- Fixed body of a drone's outrunner motor: carries the bearings and wound core. Heights z count from the arm's face.
- Arm: four M5 screws, 50 mm circle, 10 mm engaged.
- Bearings 32 x 9 mm: rear at z 9.5 to 18.5, fixed, takes thrust toward +z; front at z 31.5 to 40.5, sliding, on a spring and shim reaching down to z 29.6. Between them spins a 27.5 mm collar.
- Core: 100 mm bore, z 17 to 32, bonded, with a 3 x 14 mm key pin at 45° from the lead exit.
- Coil jumpers hang to z 6.8 at 58 to 60 mm radius. The sleeved coil ends hang lower: to z 4.3 near ±61° from the lead exit, to z 6.3 at ±22.5°, and to z 3.3 within ±20°.
- Rotor: 136 mm bore from z 16; 39 mm collar from z 39.
- Leads come down with the core, in a grommet 27 mm wide. Their 2 mm plate lies flush with the arm's face, on two M2 screws at 58 mm radius, ±22.5°.
- 280 N, 19 mm off axis; 14 N m; rain; cooling air must pass the coils.
- 1,500 a year.

The rotor clears the core by only 0.5 mm, so both bearing seats and the core seat must share one axis. I turn them in one chucking from 6061-T6 billet, then mill and anodise.

The rear seat is 31.98 mm for a press fit, behind a 32.5 mm entry; the front one is 32.01 mm, so that its bearing slides. A step between them, bored to 28 mm, takes the thrust.

The M5 threads sit in 10 mm wide bosses that run into the bearing tube. Off-centre thrust pulls up to 176 N on one screw. From the bosses four spokes, 4 mm wide, reach the core's carrier. The openings between them pass air, and twelve 1.5 mm fins in them draw heat from the core.

Fifteen ribs carry the outer rim, with air inlets between them. The lead exit takes the sixteenth place. The ribs start at z 2, which leaves the lead plate its room.

CAD program (CadQuery, mm):

```python
"""Base."""

from math import cos, hypot, radians, sin, tan
import cadquery as cq

CORE_D = 130
CORE_BORE = 100
CORE_Z, CORE_H = 17, 15
CORE_TOP = CORE_Z + CORE_H
KEY_L = 14
KEY_NOTCH_D = 3.1
KEY_ANGLE = 45
TRACK_R = 59
CLAMP_T = 2
CLAMP_SCREW_R = 58
BEARING_D = 32
BEARING_W = 9
REAR_BEARING_Z, BEARING_SPAN = 9.5, 22
FRONT_BEARING_Z = REAR_BEARING_Z + BEARING_SPAN
STEP_Z = REAR_BEARING_Z + BEARING_W
SPRING_H = 1.6
SHIM_T = 0.3
SPRING_Z = FRONT_BEARING_Z - SPRING_H
SHIM_Z = SPRING_Z - SHIM_T
BASE_D, BASE_BACK_D, BASE_CORNER_Z, RIB_BLEND = 135, 128, 8, 3
RIBS, RIB_W, RIB_Z, RIB_TOP = 16, 5.5, CLAMP_T, 5.5  # the lead exit takes the place of the first rib
RIB_PITCH = 360 / RIBS
RIM_Z, RIM_TOP = 11, 15
RIM_BORE, SHOULDER_D, TROUGH_CORNER = 129, 103, 1.5
GAP_W = 30  # in the rim, through which the leads come down with the core
CARRIER_D, CARRIER_BORE = CORE_BORE - 0.04, 96  # bonded core seat
SEAT_D, STEP_BORE = BEARING_D - 0.02, 28  # N6 for the rear 6002, as the seat grows when warm
SLIDE_D = BEARING_D + 0.01  # H6 for the front 6002, greased
ENTRY_D, ENTRY_Z = BEARING_D + 0.5, REAR_BEARING_Z - 1  # the rear bearing passes freely as far as its seat
TUBE_D, TUBE_FOOT_D, TUBE_TOP = 37, 39, FRONT_BEARING_Z + BEARING_W
WELL_D, WELL_Z, PAD_D = 70, 20, 62
SPOKES, SPOKE_W, FIN_T, FIN_TIP_R = 4, 4, 1.5, 36
SPOKE_ANGLE = 180 / SPOKES
MOUNT_PCD, MOUNT_BOSS_D = 50, 10  # arm mount 4 x M5
MILL_CORNER = 4.2
RELIEF_W, RELIEF_DEPTH = 1.1, 0.3
ROTOR_D = 140
EDGE = 0.3
LEAD_IN = 0.5
DRILL_POINT = 118
MOUNT_THREAD = dict(d=5, pitch=0.8, depth=10, drilled=12.5, mouth=5.8)
M2 = dict(d=2, pitch=0.4, length=5, head=4.48, key=1.3, socket=0.88, clear=2.4, sink=4.6)  # ISO 10642


def polar(r, angle, z=0):
    return (r * cos(radians(angle)), r * sin(radians(angle)), z)


def corners(a, b):
    """Selects the corners of a sketch that lie nearest to these two places."""
    return cq.selectors.NearestToPointSelector(a) + cq.selectors.NearestToPointSelector(b)


def tapped_hole(d, pitch, depth, drilled, mouth):
    """A blind thread going down from z = 0, with its chamfer and the tap drill's point."""
    core = (d - pitch) / 2
    point = core / tan(radians(DRILL_POINT / 2))
    return (
        cq.Workplane("XZ")
        .polyline([(0, 0), (0, -drilled - point), (core, -drilled), (core, -depth), (d / 2, -depth),
                   (d / 2, (d - mouth) / 2), (mouth / 2, 0)])
        .close()
        .revolve(360, (0, 0, 0), (0, 1, 0))
    )


def air_windows():
    """The finned openings between the spokes of the base."""
    spoke = (
        cq.Workplane().rect(CORE_D, SPOKE_W).extrude(CORE_TOP)
        .union(cq.Workplane().slot2D(MOUNT_PCD + MOUNT_BOSS_D, MOUNT_BOSS_D).extrude(CORE_TOP))
    )
    fins = (
        cq.Workplane()
        .polarArray(FIN_TIP_R + CORE_D / 2, 0, 360, RIBS)
        .slot2D(CORE_D, FIN_T)
        .extrude(CORE_TOP)
    )
    return (
        cq.Workplane()
        .circle(CARRIER_BORE / 2)
        .circle(TUBE_FOOT_D / 2)
        .extrude(CORE_TOP)
        .cut(spoke)
        .cut(spoke.rotate((0, 0, 0), (0, 0, 1), 90))
        .cut(fins)
        .edges("|Z")
        .filter(is_sharp)
        .fillet(MILL_CORNER)
        .rotate((0, 0, 0), (0, 0, 1), SPOKE_ANGLE)
    )


def is_sharp(edge):
    """Whether the outline turns a corner at this edge, and does not run smoothly into a boss or a fin tip."""
    at = edge.Center()
    smooth = (hypot(MOUNT_PCD / 2, MOUNT_BOSS_D / 2), hypot(FIN_TIP_R + FIN_T / 2, FIN_T / 2))
    return all(abs(hypot(at.x, at.y) - r) > 0.01 for r in smooth)


def clamp_screw_places():
    return [polar(CLAMP_SCREW_R, side * RIB_PITCH) for side in (-1, 1)]


entry, seat, slide = ENTRY_D / 2, SEAT_D / 2, SLIDE_D / 2
carrier, shoulder, rim = CARRIER_D / 2, SHOULDER_D / 2, BASE_D / 2
tube, step = TUBE_D / 2, STEP_BORE / 2
section = (
    cq.Sketch()
    .polygon([
        (entry + LEAD_IN, 0), (PAD_D / 2, 0), (PAD_D / 2 + RIB_Z, RIB_Z), (BASE_BACK_D / 2, RIB_Z),
        (rim, BASE_CORNER_Z), (rim, RIM_TOP - EDGE), (rim - EDGE, RIM_TOP), (RIM_BORE / 2, RIM_TOP),
        (RIM_BORE / 2, RIB_TOP), (shoulder, RIB_TOP), (shoulder, CORE_Z),
        (carrier - RELIEF_DEPTH, CORE_Z), (carrier - RELIEF_DEPTH, CORE_Z + RELIEF_W), (carrier, CORE_Z + RELIEF_W),
        (carrier, CORE_TOP - LEAD_IN), (carrier - LEAD_IN, CORE_TOP), (WELL_D / 2, CORE_TOP), (WELL_D / 2, WELL_Z),
        (tube, WELL_Z), (tube, TUBE_TOP - LEAD_IN), (tube - LEAD_IN, TUBE_TOP),
        (slide + LEAD_IN, TUBE_TOP), (slide, TUBE_TOP - LEAD_IN), (slide, SHIM_Z),
        (step + EDGE, SHIM_Z), (step, SHIM_Z - EDGE), (step, STEP_Z), (seat, STEP_Z),
        (seat, REAR_BEARING_Z), (entry, ENTRY_Z), (entry, LEAD_IN), (entry + LEAD_IN, 0),
    ])
    .vertices(corners((RIM_BORE / 2, RIB_TOP), (shoulder, RIB_TOP)))
    .fillet(TROUGH_CORNER)
    .reset()
    .vertices(corners((BASE_BACK_D / 2, RIB_Z), (rim, BASE_CORNER_Z)))
    .fillet(RIB_BLEND)
    .reset()
)
base = cq.Workplane("XZ").placeSketch(section).revolve(360, (0, 0, 0), (0, 1, 0))

# Four finned openings through the stator carrier
base = base.cut(air_windows())

# Air inlets between the ribs
ribs = (
    cq.Workplane()
    .polarArray(ROTOR_D / 2, RIB_PITCH, 360 - 2 * RIB_PITCH, RIBS - 1)
    .rect(ROTOR_D - TUBE_D, RIB_W)
    .extrude(RIM_Z)
)
inlets = cq.Workplane().circle(ROTOR_D / 2).circle(WELL_D / 2).extrude(RIM_Z).cut(ribs)
base = base.cut(inlets)

# Gap in the rim over the lead exit
gap = cq.Workplane().box(rim, GAP_W, RIM_TOP, centered=(False, True, False)).translate((TRACK_R, 0, 0))
base = base.cut(gap)

# Groove for the key pin
groove = (
    cq.Workplane("XY", origin=polar(CORE_BORE / 2, KEY_ANGLE, CORE_TOP - KEY_L))
    .circle(KEY_NOTCH_D / 2)
    .extrude(KEY_L)
)
base = base.cut(groove)

# Threads for the arm and for the lead clamp
mount_thread = tapped_hole(**MOUNT_THREAD).rotate((0, 0, 0), (1, 0, 0), 180).val()
mount_threads = (
    cq.Workplane()
    .polarArray(MOUNT_PCD / 2, SPOKE_ANGLE, 360, SPOKES)
    .eachpoint(lambda place: mount_thread.moved(place), True)
)
clamp_threads = cq.Workplane().pushPoints(clamp_screw_places()).circle(M2["d"] / 2).extrude(RIM_Z)
base = base.cut(mount_threads).cut(clamp_threads)

result = base
```
